Under pressure of up to 2.4 bar a pump's rubber diaphragm must not sag round its centre, and this piece carries it from below while it moves 3.6 mm up and down, 2,700 times a minute. Datum is the underside of the diaphragm's steel boss, 15 mm across, which clamps the support on 8 mm shims with an M4 stud; the boss carries a 24.5 mm head with its underside at 2.2 mm, wrapped in rubber, and outside it a web about 1.2 mm thick runs to a fixed edge of 37 mm diameter, 0.8 mm above the datum at the top of the stroke. The support passes through that 37 mm opening and rocks about 3 degrees; the yearly quantity is 5,000.

It is a thin dished ring with a hole, so it is blanked, dished and pierced from 1.5 mm DC01 sheet, a steel soft enough to form. Tumbling takes off burrs that would cut the rubber, and zinc protects it.

A flat of 16 mm takes the 15 mm boss steel on steel, so the clamping force does not squeeze rubber. From there the dish rises with a 7 mm radius to a crest 2.0 mm high, at a diameter of about 28 mm. That is outside the stud's head, where the web would otherwise sag. Past the crest it rolls away with a 3.5 mm radius, so the web can leave it gradually as it bends.

The outside is 34 mm, 1.5 mm clear of the opening all round for the rocking. The 4.2 mm hole centres it on the stud.

The model, in FreeCAD:

```python
"""Diaphragm support."""

import math

import FreeCAD as App
import Part
from FreeCAD import Vector

SUPPORT_D, SUPPORT_FLAT, SUPPORT_T, SUPPORT_HOLE = 34, 16, 1.5, 4.2
DISH = 36
DISH_R = 7
CREST_R = 3.5
SUPPORT_FALL = 50


def polar(radius, angle):
    """Vector of the given length in the XZ plane, at angle degrees from +x towards +z."""
    a = math.radians(angle)
    return Vector(radius * math.cos(a), 0, radius * math.sin(a))


def arc(centre, radius, start, end):
    """Arc in the XZ plane between two angles in degrees."""
    points = [centre + polar(radius, a) for a in (start, (start + end) / 2, end)]
    return Part.Arc(*points).toShape()


def dish(drop, fall):
    """Half section of the support's upper face, or of the face that lies drop under it, from the hole over the crest until it slopes down by fall, and on to the rim."""
    rise_centre = Vector(SUPPORT_FLAT / 2, 0, DISH_R)
    crest_centre = rise_centre + polar(DISH_R + CREST_R, DISH - 90)

    flat = Part.LineSegment(Vector(SUPPORT_HOLE / 2, 0, -drop),
                            Vector(SUPPORT_FLAT / 2, 0, -drop)).toShape()
    rise = arc(rise_centre, DISH_R + drop, -90, DISH - 90)
    crest = arc(crest_centre, CREST_R - drop, 90 + DISH, 90 - fall)

    start = crest_centre + polar(CREST_R - drop, 90 - fall)
    run = SUPPORT_D / 2 - start.x
    end = Vector(SUPPORT_D / 2, 0, start.z - run * math.tan(math.radians(fall)))
    slope = Part.LineSegment(start, end).toShape()
    return [flat, rise, crest, slope]


upper = dish(0, SUPPORT_FALL)
lower = dish(SUPPORT_T, SUPPORT_FALL)
hole = Part.LineSegment(lower[0].Vertexes[0].Point, upper[0].Vertexes[0].Point).toShape()
rim = Part.LineSegment(upper[-1].Vertexes[-1].Point, lower[-1].Vertexes[-1].Point).toShape()

section = Part.Face(Part.Wire(upper + [rim] + lower[::-1] + [hole]))
support = section.revolve(Vector(0, 0, 0), Vector(0, 0, 1), 360)

result = support
Part.show(result)
```
